- Carries the tyre of a robot's drive wheel on the output flange of a planetary reducer. Two per robot, 6,000 a year.
- Datum: the reducer's output face; outboard is positive.
- The reducer has a centring pilot 30 mm across, 5 mm proud, and six M8 threads on a radius of 23.5 mm.
- Its housing, 85 mm across, ends at −4. Fixed screw heads reach out to a radius of 54 mm and end at −21.5. A sheet guard stands at −27.5.
- The tyre is moulded on. It runs at a radius of 90 mm, spans −23 to +20.5 and wants at least 7 mm of thickness.
- A flat round cover, 168 mm across, is held on the outboard side by eleven M3 screws on a radius of 71 mm, at every 30° but one.
- Load: 1.5 kN on the wheel, and 80 N m peak torque either way.
- Indoor floors, with steps of 5 mm.

The torque reverses at every stop, so the tyre must be keyed as well as bonded. At a rim radius of 82.5 mm, 80 N m is 970 N. Twelve half-round notches, 6 mm across, take it at about 80 N each, and two grooves 6 wide and 1.5 deep stop the tyre from creeping sideways.

Cast iron, sand cast and turned, gives this rim and web with little waste at 6,000 a year. The web is 9 mm thick where it is clamped to the reducer and is bored to fit the 30 mm pilot. It sits so that the middle of the tread lies only 1.25 mm from the output face; the wheel's load then puts hardly any bending into the six screws.

Inboard, the rim is hollowed to a radius of 75 mm and clears the reducer and its screw heads. Outboard it stays thicker, down to 65 mm, to hold the cover's M3 threads. The notches lie midway between those threads.

The part in CadQuery (millimetres):

```python
"""Wheel hub.

z runs outboard along the axle, counted from the robot's middle; the reducer's output face lies at z = 302.
"""

import math
import cadquery as cq


def polar(r, degrees, about=(0, 0)):
    return about[0] + r * math.cos(math.radians(degrees)), about[1] + r * math.sin(math.radians(degrees))


def circle_of(r, count, first=0, about=(0, 0)):
    return [polar(r, first + 360 * k / count, about) for k in range(count)]


PITCH = {3: 0.5, 4: 0.7, 5: 0.8, 6: 1, 8: 1.25, 10: 1.5, 12: 1.75, 16: 2}
TAP_DRILL = {3: 2.5, 4: 3.3, 5: 4.2, 6: 5, 8: 6.8, 10: 8.5, 12: 10.2, 16: 14}
CLEAR = {3: 3.4, 4: 4.5, 5: 5.5, 6: 6.6, 8: 9, 10: 10.5}
RUN_OUT = 3  # pitches of drilled hole under a blind thread
OUTPUT_PILOT = (15, 5)
OUTPUT_HOLES = circle_of(23.5, 6, 30)
TYRE_X = (279, 322.5)
HUB_R = 82.5
HUB_X = 320.5  # outer face of the hub
HUB_WEB = (302, 311)
HUB_RIMS = (75, 65)  # inside radii, inboard and outboard
HUB_GROOVES, HUB_GROOVE = (286, 304), (6, 1.5)  # the tyre is keyed into these and into the notches
HUB_NOTCHES, HUB_NOTCH = circle_of(HUB_R, 12, 15), (6, 11)
CAP_SCREWS = [polar(71, angle) for angle in range(30, 360, 30)]
HUB_SEAT_R = 36  # the web is faced out to here on both sides


def turned(points):
    """A solid of revolution about an upright axis, from its (radius, height) corners."""
    return cq.Workplane("XZ").polyline(points).close().revolve(360, (0, 0), (0, 1))


def wheel_hub_casting():
    (inboard, outboard), (back, front), near, far = HUB_RIMS, HUB_WEB, TYRE_X[0] - 2, HUB_X + 2
    parting = (back + front) / 2
    return turned([
        (OUTPUT_PILOT[0] - 3, back - 2), (HUB_SEAT_R - 2, back - 2), (HUB_SEAT_R, back + 1),
        (inboard - 4, back + 1), (inboard - 1, back - 2), (inboard, near), (HUB_R + 1.8, near),
        (HUB_R + 2.8, parting), (HUB_R + 2, far), (outboard, far), (outboard - 1, front + 2),
        (outboard - 4, front - 1), (HUB_SEAT_R, front - 1), (HUB_SEAT_R - 2, front + 2),
        (OUTPUT_PILOT[0] - 3, front + 2), (OUTPUT_PILOT[0] - 3.4, parting),
    ])


def tyre_keys():
    """The grooves and notches in the rim, which the tyre fills."""
    (width, deep), (d, length) = HUB_GROOVE, HUB_NOTCH
    keys = cq.Workplane("XY", origin=(0, 0, HUB_X - length)).pushPoints(HUB_NOTCHES).circle(d / 2).extrude(length)
    for z in HUB_GROOVES:
        keys = keys.union(cq.Workplane("XY", origin=(0, 0, z)).circle(HUB_R + 1).circle(HUB_R - deep).extrude(width))
    return keys


(back, front), near, pilot = HUB_WEB, TYRE_X[0], OUTPUT_PILOT[0]
hub = (
    wheel_hub_casting()
    .intersect(cq.Workplane("XY", origin=(0, 0, near)).circle(HUB_R).extrude(HUB_X - near))
    .cut(turned([
        (0, back - 3), (HUB_SEAT_R + 4, back - 3), (HUB_SEAT_R + 4, back), (pilot + 0.8, back), (pilot, back + 0.8),
        (pilot, front), (HUB_SEAT_R + 4, front), (HUB_SEAT_R + 4, front + 3), (0, front + 3),
    ]))
    .cut(tyre_keys())
)
hub = hub.faces(">Z").workplane(origin=(0, 0, 0)).pushPoints(OUTPUT_HOLES).hole(CLEAR[8])
hub = hub.faces(">Z").workplane(origin=(0, 0, 0)).pushPoints(CAP_SCREWS).hole(TAP_DRILL[3], 8 + RUN_OUT * PITCH[3])
hub = hub.faces(">Z").workplane(origin=(0, 0, 0)).pushPoints(CAP_SCREWS).hole(3, 8)

result = hub
```
